The last wheel of a small actuator's gearbox turns the lead screw that pushes and pulls a ventilation flap. Positions are given from the motor's face, along the screw.

- Seat on the stainless screw: 2.02 mm in diameter, knurled, from 5.1 to 6.3 mm, with a 2.95 mm shoulder at its front end. The wheel comes on from the rear, over a 1.45 mm tail.
- Driving pinion: 9 teeth, module 0.25, 20 degrees, profile shift +0.4, centre 4.5 mm from the screw's axis. It covers 4.8 to 6.4 mm and floats 0.1 mm either way. The reduction is 3 to 1.
- Room: another gear reaches forward to 4.9 mm, and a fixed pin, 1 mm in diameter, stands with its near side 4 mm from the screw's axis.
- Torque: 23.5 N mm in both directions, at up to 1,110 rpm.
- Greased, in a closed case at -5 to +45 °C.

The yearly need is 100,000.

The wheel must pass 23.5 N mm from a nine-tooth pinion to a 2 mm seat, in very little length. It has 27 teeth for the 3 to 1 reduction. Their shift of -0.4 balances the pinion's +0.4 at 4.5 mm centres, and they are thinned by 0.05 mm for backlash. The tip circle is 7.05 mm and passes the fixed pin with 0.47 mm to spare.

A plain disc 1.2 mm thick fills the seat and stays 0.2 mm clear of the gear behind it. There is no room for a hub on that side. The tooth force is 23.5 / 3.375 = 7 N. At the tip it acts 0.53 mm above the root, where the thinned tooth is 0.325 mm thick, so the bending stress there is roughly 6 x 7 x 0.53 / (1.2 x 0.325²) = 176 MPa. That rules out acetal, so the wheel is 42CrMo4, hardened against wear.

The 2 mm bore is 0.02 mm under the knurled seat, so pressing the wheel home to the shoulder fixes it for both directions of turning.

Metal injection moulding forms teeth and bore together, which suits 100,000 a year. As sintered, though, a 2 mm bore can vary by 0.02 mm, which is the whole press. It is therefore moulded slightly small and reamed to 2.00 to 2.01 mm before hardening.

CAD program (CadQuery, mm):

```python
"""Wheel. z = 0 is its rear face, 5.1 mm from the motor's face; z points forward."""

from math import acos, cos, pi, radians, sin, tan
import cadquery as cq

MODULE = 0.25
WHEEL_Z = 27
SHIFT = 0.4
BACKLASH = 0.05
WHEEL_T = 1.2
SEAT_D = 2


def polar(r, angle):
    return (r * cos(angle), r * sin(angle))


def teeth(count, shift, backlash=0):
    """A 20 degree involute gear with a tooth on +x."""
    pitch_r, pressure = MODULE * count / 2, radians(20)
    base_r, root_r, tip_r = pitch_r * cos(pressure), pitch_r + MODULE * (shift - 1.25), pitch_r + MODULE * (shift + 1)
    half = (MODULE * (pi / 2 + 2 * shift * tan(pressure)) - backlash) / (2 * pitch_r) + tan(pressure) - pressure
    start_r = max(base_r, root_r)
    radii = [start_r + (tip_r - start_r) * k / 4 for k in range(5)]
    angles = [tan(a := acos(base_r / r)) - a - half for r in radii]
    gear = cq.Workplane("XY").moveTo(*polar(root_r, -half))
    for k in range(count):
        turn = 2 * pi * k / count
        flank = [polar(r, turn + a) for r, a in zip(radii, angles)]
        other = [polar(r, turn - a) for r, a in zip(radii, angles)][::-1]
        gear = (
            gear.lineTo(*flank[0])
            .spline(flank[1:], includeCurrent=True)
            .threePointArc(polar(tip_r, turn), other[0])
            .spline(other[1:], includeCurrent=True)
            .lineTo(*polar(root_r, turn + half))
            .threePointArc(polar(root_r, turn + pi / count), polar(root_r, turn + 2 * pi / count - half))
        )
    return gear.close()


wheel = (
    teeth(WHEEL_Z, -SHIFT, BACKLASH)
    .extrude(WHEEL_T)
    .faces(">Z")
    .workplane(origin=(0, 0, WHEEL_T))
    .hole(SEAT_D)
)

result = wheel
```
